Two forearms of a small dispensing robot meet at the wrist, where this pin holds the upper one's ball bearing on the lower one and serves as its axis. Measured from the top of the lower forearm's boss, the bearing (4 mm bore, 4 mm high, inner ring 5.6 mm across) stands from 0 to 4 mm; below it the boss has a 4 mm bore 2 mm deep, then an M3 thread down to a magnet at -6.9 mm; above, an arm passes at 9.5 mm. The joint must have no play, as the nozzle has to land within 0.5 mm; it carries up to 10 N in any direction, is tightened from above with a hand tool, is wiped with 70% ethanol, and is needed 300 times a year.

A thread centres poorly, so the axis is set by a plain journal and the thread only clamps. That makes the pin a shoulder screw, turned in one piece from stainless steel 303, which cuts well and needs no coating against ethanol.

The journal is 3.99 mm across and 5.5 mm long: 4 mm for the bearing and 1.5 mm in the boss's bore. It ends 0.5 mm above the bore's floor, so the head clamps the inner ring before the shoulder can touch. The head is 5.6 mm across, like that ring; a wider one could rub on the outer ring.

A relief of 2.3 mm lets the M3 thread run out below the journal. The thread is 3.8 mm long, and its tip stays 0.5 mm above the magnet. The head is 4 mm high with a 2.5 mm hexagon key, and passes 1.5 mm under the arm.

With 10 N sideways at the bearing's middle, 2 mm above the boss, the journal sees 10 x 2 / 6.2 = 3 MPa. The relief is the weakest section: if the clamp slackened and the bore gave no support, its lower end, 4.6 mm below the load, would see 10 x 4.6 / 1.2 = 38 MPa, still far below the 200 MPa or so at which 303 yields.

The part in CadQuery (millimetres):

```python
"""Wrist pin, drawn upside down: z = 0 is the top of its head, 8 mm above the boss, and z grows toward the tip."""

import math

import cadquery as cq

WRIST_PIN = [(5.6, 4), (3.99, 5.5), (2.3, 1.1), (3, 3.8)]
KEY, KEY_DEEP, TURN_CHAMFER = 2.5, 2, 0.3

pin = cq.Workplane("XY")
level = 0
for d, length in WRIST_PIN:
    pin = pin.union(cq.Workplane("XY", origin=(0, 0, level)).circle(d / 2).extrude(length))
    level += length
pin = pin.faces("<Z or >Z").edges().chamfer(TURN_CHAMFER)

key = cq.Workplane("XY").polygon(6, KEY / math.cos(math.pi / 6)).extrude(KEY_DEEP)
bore = cq.Workplane("XY").circle(KEY / 2).extrude(KEY_DEEP + 0.3)

result = pin.cut(key).cut(bore)
```
